Two tapered roller bearings, 70 × 110 × 25 mm, carry a robot's elbow. Their outer rings sit against fixed shoulders in the link. A locknut on the shaft pushes the inner rings toward each other, and this part stops them at the right preload.

- Nominal distance between the inner rings' facing ends: 102 mm. It varies with each link and each pair of bearings.
- Shaft between them: 69.99 mm.
- Against those ring ends, bearing tables allow at most 78 mm diameter, to clear the roller cage; the cast bore between them narrows to 89 mm.
- Clamp force: allow 50 kN.

It turns with nothing and sits in grease. Fitters assemble one elbow at a time and can measure each one. Quantity: 200 a year.

The preload depends on a few hundredths of a millimetre, and bearing widths and bored shoulders vary by more than that. So the part is a plain ring whose length is finished last. I turn it from C45 tube to 103 mm, then grind its ends to the length measured for that pair. Each bearing may be 0.2 mm over its nominal width and its inner ring 0.15 mm under, so a pair can ask for 102.7 mm even between perfect shoulders. The model shows the nominal 102 mm.

The bore is 70.1 mm, so it slides over the 69.99 mm shaft and takes no part in centring. The outside is 77 mm, which is 1 mm under the limit at the inner rings' ends. At 80 mm it would be 2 mm over, and could rub the roller cages as they turn.

The wall is just under 3.5 mm, with an area of 797 mm². At 50 kN it carries 63 MPa, which C45 bears easily, and shortens by 0.03 mm, which the fitter allows for when he sets the length. The finished edges have 0.5 mm chamfers, so that no burr holds a ring off its face. I turn them at 1 mm, because grinding from 103 to 102 mm takes 0.5 mm off each end. It is only oiled, as it lives in grease.

The model, in FreeCAD:

```python
"""Forearm spacer."""

import FreeCAD as App
import Part
from FreeCAD import Vector

CHAMFER = 0.5
ELBOW_BEARING_BORE = 70  # d of ISO 355
RING_D = 77  # clears the roller cages, which allow 78 at most
HUB_HALF = 88
HUB_SEAT = 37


def spacer(bore, outside, length):
    ring = Part.makeCylinder(outside / 2, length).cut(Part.makeCylinder((bore + 0.1) / 2, length))
    # a chamfer on each edge that stands out
    rims = [e for e in ring.Edges if isinstance(e.Curve, Part.Circle)]
    return ring.makeChamfer(CHAMFER, rims)


result = spacer(ELBOW_BEARING_BORE, RING_D, 2 * (HUB_HALF - HUB_SEAT))
Part.show(result)
```
